A mower's height knob is fitted together with a closed cover, so it has to find its gear blind. Please design this gear, 30,000 a year.

Heights count from the 21 mm pad it runs on, about a fixed 16 mm post that is 8 mm high.
- Driven pinion (PA6): 12 teeth, module 2, 20°, shift +0.3, axis 42 mm away, from 7 to 14.8 mm. Below it, on the same axis, a 52 mm gear takes the height from 0 to 7 mm.
- Plate: underside at 15.2 mm, with a 30.7 mm hole about our axis.
- Knob: a 25 mm stem that comes down to 17.2 mm, with 3.6 mm slots flared at their foot, at 90°, 200° and 340°. A clip on it ends at 34 mm.
- Sprung 3 mm ball from above, 8 to 14 N, at 22 mm radius and 0°.

There are seven settings, 50° apart, and the ball must hold 0.07 N m. The hand brings up to 1.3 N m. For timing, a 3 mm pin at 18.5 mm radius and 90° passes through when the gear is turned 160° from the middle, anticlockwise from above.

Gear and socket are one acetal moulding, which slides dry on its post. The 42 mm centre distance gives 30 teeth with a shift of -0.3. They carry 1.3 N m / 30 mm = 43 N on a 7 mm face.

The socket rises through the plate to 33.2 mm, just under the knob's clip. It is 30 mm outside, so the plate's hole steadies it. Three keys inside fit the knob's slots. Their ends are pointed over 3 mm and slide into the flares without being seen. The uneven angles allow only one position, so the scale can't be wrong.

Seven cones of 45° in the top face catch the ball. At 8 N it holds 8 x 22 mm = 0.18 N m, more than twice the need. A 3.2 mm hole at -70° meets the timing pin. A 3 mm hole would leave the 3 mm pin no clearance; this one leaves it 0.2 mm.

The gear is hollow below, with a 2.5 mm web and a long sleeve round the post. The sleeve has over 0.5 mm of play there, and the ball presses outside its foot, so the gear can tip until its rim meets the plate, 0.4 mm above. That is 0.4 / (31.4 + 10.4) = 0.01, or about 0.5°, and only 0.07 mm over the 7 mm face, which the teeth's backlash takes up.

The model, in CadQuery:

```python
"""Socket gear. It turns about the z axis, and the pad it runs on lies at z = 160.8 (GEAR_Z), not at 0."""

import math
import cadquery as cq

LIFT = 15
WALL = 2.5
BUSH = (108, 132)
LEAD = 12
ROD_SEATS = (92, 148)
MODULE, KNOB_TEETH, PINION_TEETH, IDLER_TEETH, LIFT_TEETH, SHIFT = 2, 30, 12, 24, 20, 0.3
GEAR_Z, GEAR_T, PLATE_Z, SOCKET_TOP, SOCKET_D = 160.8, 7, 176, 194, 30
SOCKET_KEYS = (90, 200, 340)  # uneven, so that the knob goes in one way only
STEM_D = 25
DETENT_R = 22
KNOB_TURN = 360 * LIFT / LEAD * PINION_TEETH / KNOB_TEETH * LIFT_TEETH / IDLER_TEETH  # each way
DETENTS = [k * KNOB_TURN / 3 for k in range(-3, 4)]  # the seven settings, one for every 5 mm of cutting height
TIMING_HOLE, TIMING_TURN = (18.5, 90, 3.2), KNOB_TURN * (BUSH[0] - ROD_SEATS[0]) / LIFT  # radius and way of the timing pin, diameter of its hole, and the gear's turn from the middle at which the pin passes through


def slope(degrees):
    return math.tan(math.radians(degrees))


def polar(radius, degrees):
    return radius * math.cos(math.radians(degrees)), radius * math.sin(math.radians(degrees))


def across(half):
    """A whole outline in (y, z) from its +y half, which rises."""
    return [*half, *((-y, z) for y, z in reversed(half))]


def turned(profile):
    """A section in (r, z), revolved about the z axis."""
    return cq.Workplane("XZ").polyline(profile).close().revolve(360, (0, 0, 0), (0, 1, 0))


def teeth(count, z0, z1, shift=0):
    """A spur gear of 20 degrees pressure angle with a tooth on +x."""
    pitch, angle, backlash = MODULE * count / 2, math.radians(20), 0.15 * MODULE
    base, root, tip = pitch * math.cos(angle), pitch + MODULE * (shift - 1.25), pitch + MODULE * (shift + 1)

    def involute(radius):
        turn = math.acos(min(base / radius, 1))
        return math.tan(turn) - turn

    def half(radius):
        return math.degrees((MODULE * (math.pi / 2 + 2 * shift * math.tan(angle)) - backlash / 2) / (2 * pitch) + involute(pitch) - involute(radius))

    radii = [root, (max(root, base) + pitch) / 2, pitch, (pitch + tip) / 2, tip]
    outline = cq.Workplane("XY", origin=(0, 0, z0)).moveTo(*polar(root, -half(root)))
    for middle in (360 * k / count for k in range(count)):
        rise = [polar(r, middle - half(r)) for r in radii]
        fall = [polar(r, middle + half(r)) for r in reversed(radii)]
        gap = [polar(root, middle + turn) for turn in (180 / count, 360 / count - half(root))]
        outline = (
            outline.spline(rise[1:], includeCurrent=True)
            .lineTo(*fall[0])
            .spline(fall[1:], includeCurrent=True)
            .threePointArc(*gap)
        )
    return outline.close().extrude(z1 - z0)


def ring(inner, outer, z0, z1):
    """A groove or tube between two radii at z0, with draft toward z1."""
    lean = abs(z1 - z0) * slope(1)
    return turned([(inner, z0), (outer, z0), (outer - lean, z1), (inner + lean, z1)])


top = PLATE_Z - 0.4
gear = teeth(KNOB_TEETH, top - GEAR_T, top, -SHIFT)
gear = gear.cut(cq.Workplane("XY", origin=(0, 0, top - GEAR_T)).circle(49.5 / 2).extrude(GEAR_T - WALL, taper=1))
gear = gear.union(ring(8.1, 10.6, top - WALL, GEAR_Z))
gear = gear.union(turned([(STEM_D / 2 + 0.2, top), (SOCKET_D / 2 + 0.1, top), (SOCKET_D / 2 - 0.1, SOCKET_TOP), (STEM_D / 2 + 0.4, SOCKET_TOP)]))

key = (
    cq.Workplane("YZ")
    .polyline(across([(1.5, top), (1.35, SOCKET_TOP - 5), (0.3, SOCKET_TOP - 2)]))  # pointed, to find the knob's slots
    .close()
    .extrude(SOCKET_D)
    .intersect(cq.Workplane("XY", origin=(STEM_D / 2 - 0.3, 0, top)).rect(3.4, 4).extrude(SOCKET_TOP - top, taper=0.6))
)
for way in SOCKET_KEYS:
    gear = gear.union(key.rotate((0, 0, 0), (0, 0, 1), way))

timing_hole = (
    cq.Workplane("XY", origin=(0, 0, top - WALL))
    .center(*polar(TIMING_HOLE[0], TIMING_HOLE[1] - TIMING_TURN))
    .circle(TIMING_HOLE[2] / 2)
    .extrude(WALL)
)
gear = gear.cut(timing_hole)

detent = cq.Solid.makeCone(1.2, 0.4, 0.8, cq.Vector(0, 0, 0), cq.Vector(0, 0, -1))
for turn in DETENTS:
    gear = gear.cut(cq.Workplane(obj=detent).translate((*polar(DETENT_R, turn), top)))

result = gear
```
